We need 200 a year of the piece that joins a drone's landing leg to the underside of its body. The leg is a carbon tube, 16 mm outside with a 1 mm wall, splayed outward 18° from vertical.

Take as datum the point where the leg's axis meets the body plate. The plate is flat aluminium, 3 mm thick, and electronics lie taped on its upper face, so nothing may stand proud there. The rubber trim of a cable opening starts 13.4 mm inboard of the datum, and screw heads start 24.5 mm fore and aft.

In a hard landing the ground pushes up with 330 N at a point 278 mm below the datum and 90 mm outboard. A cracked leg should be replaceable in the field without taking the bracket off.

The load tries to lever the bracket off the plate: about its outboard edge it is 330 N × 78 mm = 26 N m. Four M3 screws come down through the plate with sunk heads into threads 6.5 mm deep. The inboard pair takes most of it, about 650 N a screw, which M3 in 6061-T6 holds.

I mill it from 6061-T6, with one set-up square to the sloping face for its four threads. A 24 x 34 mm block carries the screws, 25 mm apart along the craft so that they pass either side of the leg's bore. The cut at 18° sets the splay, so the bore itself is straight.

Below the block a 20 mm sleeve continues the 16.1 mm bore, and the leg goes in 24.7 mm to a stop. One M3 screw across a keel closes a 1.2 mm saw slit on the tube. Loosen it and the leg slides out.

The model, in CadQuery:

```python
"""Leg bracket. Z along the leg; the face that lies on the bottom plate passes through the origin."""

import cadquery as cq

M3 = 3
M3_CLEAR = 3.2
PITCH = {M3: 0.5}
LEAD_IN = 0.4
TUBE_D = 16
SLEEVE_D, SLEEVE_BORE, KEEL_W, KEEL_DEPTH, KEEL_BLEND = 20, TUBE_D + 0.1, 11, 16, 4.5
PINCH_OFFSET, PINCH_SEAT, PINCH_SPOT = 12.5, 4.5, 6
SLIT_W, SLIT_SAW, SLIT_OFFSET = 1.2, 32, 22.5
BRACKET_SLIT_END = -20
SPLAY = 18
BRACKET_W, BRACKET_L, BRACKET_R, BRACKET_T, BRACKET_END, BRACKET_SEAT, BRACKET_PINCH = 24, 34, 3, 13, 31, 6.3, -24
BRACKET_SCREWS, BRACKET_THREAD = [(x, y) for x in (-5.5, 7.5) for y in (-12.5, 12.5)], 6.5


def tapped(points, d, depth):
    """Blind threads down from the points of a workplane; their core holes go three pitches deeper."""
    threads = points.circle(d / 2).extrude(-depth)
    cores = points.circle((d - PITCH[d]) / 2).extrude(-(depth + 3 * PITCH[d]))
    return threads.union(cores)


def pinch_sleeve(z, length):
    """The sleeve round a 16 mm tube, up from z, with the keel for its screw toward -Y."""
    keel = (
        cq.Workplane("XY", origin=(0, -KEEL_DEPTH / 2, z))
        .rect(KEEL_W, KEEL_DEPTH)
        .extrude(length)
        .edges("|Z and <Y")
        .fillet(0.5)
    )
    # the keel's sides meet the round sleeve here
    y = -((SLEEVE_D / 2) ** 2 - (KEEL_W / 2) ** 2) ** 0.5
    corners = cq.selectors.BoxSelector(
        (-KEEL_W / 2 - 0.1, y - 0.1, z), (KEEL_W / 2 + 0.1, y + 0.1, z + length)
    )
    return (
        cq.Workplane("XY", origin=(0, 0, z))
        .circle(SLEEVE_D / 2)
        .extrude(length)
        .union(keel)
        .edges("|Z")
        .edges(corners)
        .fillet(KEEL_BLEND)
    )


def pinch_screw_hole(slit):
    """Spot face, clearance and thread across a keel; the workplane lies in the slit, Z toward the screw's head."""
    spot = slit.workplane(offset=PINCH_SEAT).circle(PINCH_SPOT / 2).extrude(8)
    clearance = slit.circle(M3_CLEAR / 2).extrude(8 + PINCH_SEAT)
    thread = slit.circle(M3 / 2).extrude(-KEEL_W)
    return spot.union(clearance).union(thread)


BRACKET_FACE = cq.Plane(cq.Location((0, 0, 0), (0, 1, 0), SPLAY))

above_face = cq.Workplane(BRACKET_FACE).rect(2 * BRACKET_L, 2 * BRACKET_L).extrude(2 * BRACKET_T)

# tube bore with a chamfer at its mouth
bore = (
    cq.Workplane("XZ")
    .polyline([
        (0, -BRACKET_END),
        (SLEEVE_BORE / 2 + LEAD_IN, -BRACKET_END),
        (SLEEVE_BORE / 2, -BRACKET_END + LEAD_IN),
        (SLEEVE_BORE / 2, -BRACKET_SEAT),
        (0, -BRACKET_SEAT),
    ])
    .close()
    .revolve(360, (0, 0, 0), (0, 1, 0))
)

slit = (
    cq.Workplane("YZ", origin=(0, -SLIT_OFFSET, BRACKET_SLIT_END - SLIT_SAW))
    .slot2D(3 * SLIT_SAW, SLIT_SAW, 90)
    .extrude(SLIT_W / 2, both=True)
)

bracket = (
    cq.Workplane("XY")
    .box(BRACKET_W, BRACKET_L, 2 * BRACKET_T)
    .edges("|Z")
    .fillet(BRACKET_R)
    .cut(above_face)
    .union(pinch_sleeve(-BRACKET_END, BRACKET_END - BRACKET_T))
    .cut(bore)
    .cut(pinch_screw_hole(cq.Workplane("YZ", origin=(0, -PINCH_OFFSET, BRACKET_PINCH))))
    .cut(slit)
    .cut(tapped(cq.Workplane(BRACKET_FACE).pushPoints(BRACKET_SCREWS), M3, BRACKET_THREAD))
)

result = bracket
```
